Under the nose of a sampling head, a soft plastic bush guides a probe, and this piece holds the bush up. The datum is the probe's axis at the underside of the head's foot. The bush's flange is 14 mm across and stands in a recess of the foot, which centres it; it shows 1.2 mm below the foot. Its shank is 11.46 mm across and goes on down for 21.5 mm. The foot, 5 mm thick, has two clearance holes for M4 × 25 screws, 8.5 mm behind the axis and 12 mm to either side; dome nuts 8 mm high go on from below. The flange must not be squeezed. People push the nose sideways with up to 50 N, and diesel drips here. Vial rims pass 27 mm below the foot. 200 a year.

The screws' force has to bypass the soft flange. Two pads, 6.6 mm across and 1.4 mm high, stand round the screw holes and meet the foot. Pads of 1.2 mm, only as high as the flange shows, leave it no play: with ±0.05 mm each on pads, flange and recess, the screws can squeeze it by up to 0.15 mm. At 1.4 mm they capture the flange with 0.05 to 0.35 mm of play and no clamping force.

The body is a rounded triangle, 9 mm thick, that wraps the shank and both screws. Its 11.5 mm bore leaves 0.02 mm a side. That is the size after anodising: a hard coat of 0.05 mm grows about 0.025 mm into the bore on each side, so it is cut to 11.55 mm first. The model has the bore at its finished 11.5 mm. The bore only steadies the bush, since the foot's recess centres it.

Below the plate, 8 mm posts carry on for 5.5 mm to the dome nuts, and an M4 × 25 then has about 4 mm in the nut. The nuts end 23.9 mm under the foot, 3.1 mm above the vial rims.

It is milled from 6061-T6 and hard anodised, for a part that is knocked, splashed and wiped. A printed one would let the pads creep under the screws.

The model, in CadQuery:

```python
"""Probe guide. The probe's axis stands at x = 105, y = 0, and x runs forward; z = 0 is the plate's top, and the foot's underside lies at z = 1.4."""

import math
import cadquery as cq

CLEAR = {2.5: 2.9, 3: 3.4, 4: 4.5, 5: 5.5}
LEAD_IN = 0.4
REACH = 105
TOE_R = 10
EARS = [(96.5, -12), (96.5, 12)]
GUIDE_T, GUIDE_POST, GUIDE_GAP, POST_D, LIMIT_D = 9, 5.5, 1.4, 8, 6.6
BUSH_D = 11.5


def toe_plan(ear):
    """The outline of a taut line round the toe and the two ears."""
    x, y = EARS[1]
    heading = math.atan2(y, x - REACH) + math.asin((TOE_R - ear) / math.hypot(x - REACH, y))
    out_x, out_y = math.sin(heading), -math.cos(heading)
    toe_x, toe_y = REACH + TOE_R * out_x, TOE_R * out_y
    ear_x, ear_y = x + ear * out_x, y + ear * out_y
    return (
        cq.Workplane("XY")
        .moveTo(toe_x, -toe_y)
        .threePointArc((REACH + TOE_R, 0), (toe_x, toe_y))
        .lineTo(ear_x, ear_y)
        .threePointArc((x, y + ear), (x - ear, y))
        .lineTo(x - ear, -y)
        .threePointArc((x, -y - ear), (ear_x, -ear_y))
        .close()
    )


GUIDE_EAR_R = 6.5

body = (
    toe_plan(GUIDE_EAR_R)
    .extrude(-GUIDE_T)
    .faces(">Z")
    .workplane(origin=(REACH, 0, 0))
    .cskHole(BUSH_D, BUSH_D + 2 * LEAD_IN, 90)
)
posts = cq.Workplane("XY").workplane(offset=-GUIDE_T).pushPoints(EARS).circle(POST_D / 2).extrude(-GUIDE_POST)
# the screws clamp through these, not through the bush's flange, which shows 0.2 less
limits = cq.Workplane("XY").pushPoints(EARS).circle(LIMIT_D / 2).extrude(GUIDE_GAP)
screw_holes = (
    cq.Workplane("XY")
    .workplane(offset=GUIDE_GAP)
    .pushPoints(EARS)
    .circle(CLEAR[4] / 2)
    .extrude(-GUIDE_GAP - GUIDE_T - GUIDE_POST)
)

result = body.union(posts).union(limits).cut(screw_holes)
```
